A graphite electrode 3 mm thick presses on a wafer in vacuum at up to 550 °C, and its loose middle, a 20 mm plug in a 22 mm hole, must be able to move down 0.05 mm ahead of the rest under a pin that pushes with about 6 N. Two links, 50 a year, hang the plug in the ring and carry current to it; each joins two M2 screws 12.5 mm apart, one in the plug and one in the ring, and lies with the 0.6 mm high, 4 mm wide screw heads in a recess 5 mm wide and 1 mm deep, above which nothing may stand.

The link has to be soft downward and firm sideways, which a flat leaf does with no moving joint. I have it etched from 0.2 mm spring steel 301: a strip 4.4 mm wide with round ends and two 2.4 mm holes, 16.9 mm long overall, thinned from below to 0.1 mm between the screw heads. Outline and holes are etched through from both sides, and the relief from one side in the same bath.

Leaf and screw head together are 0.8 mm high, so they stay 0.2 mm below the electrode's face. Between the heads 8.5 mm can bend, thanks to the relief. Each leaf runs past the plug's middle at a distance of 8 mm, so the ring's recess floor starts 7.5 mm from the plug's screw, and it would stop a leaf with a flat underside bending down from there on. That would leave 5.5 mm along the leaf's middle line: at 0.2 mm thick the pair would take about 4 N of the pin's 6 N, at nearly 190 MPa, and more still because the round hole would leave the leaf's outer edge only about 2 mm. Thinner strip alone wouldn't do: at 0.1 mm thick, and narrowed to 2.4 mm, its outer edge would have 4 mm to bend and still see nearly 180 MPa. The relief holds the leaf 0.1 mm above the floor, and over the ring it dips by less than 0.05 mm. It must face the graphite: a leaf that lies right is smooth on top, and one that shows a step there has to be turned over.

A leaf then takes 190,000 × 4.4 × 0.1³ / 8.5³ = 1.4 N/mm, so the pair costs the pin about 0.14 N of its 6 N over 0.05 mm. The bending stress is 3 × 190,000 × 0.1 × 0.05 / 8.5² = 39 MPa, low enough that I accept 301 at this heat, although it would lose its temper as a hard-working spring.

CAD program (FreeCAD, mm):

```python
"""Electrode leaf."""

import FreeCAD as App
import Part
from FreeCAD import Vector

CLEAR = {2: 2.4, 2.5: 2.9, 3: 3.4, 4: 4.5, 5: 5.5, 6: 6.6, 8: 9}
LEAF_L = 12.5
LEAF_T = 0.2
HEAD_D = 4  # of the screws
RELIEF_H = 0.1  # under the middle, which so clears the floor of the ring's recess


def disc(d, z0, z1, at):
    x, y = at
    return Part.makeCylinder(d / 2, z1 - z0, Vector(x, y, z0))


def slot(width, start, end, z0, z1):
    a = Vector(start[0], start[1], z0)
    b = Vector(end[0], end[1], z0)
    along = (b - a).normalize() * (width / 2)
    side = Vector(-along.y, along.x, 0)
    outline = Part.Wire([
        Part.LineSegment(a - side, b - side).toShape(),
        Part.Arc(b - side, b + along, b + side).toShape(),
        Part.LineSegment(b + side, a + side).toShape(),
        Part.Arc(a + side, a - along, a - side).toShape(),
    ])
    return Part.Face(outline).extrude(Vector(0, 0, z1 - z0))


leaf = slot(4.4, (0, 0), (0, LEAF_L), 0, LEAF_T)
for at in [(0, 0), (0, LEAF_L)]:
    leaf = leaf.cut(disc(CLEAR[2], 0, LEAF_T, at))
# Relief from head to head, across the full width
leaf = leaf.cut(Part.makeBox(6, LEAF_L - HEAD_D, 1 + RELIEF_H, Vector(-3, HEAD_D / 2, -1)))

result = leaf
Part.show(result)
```
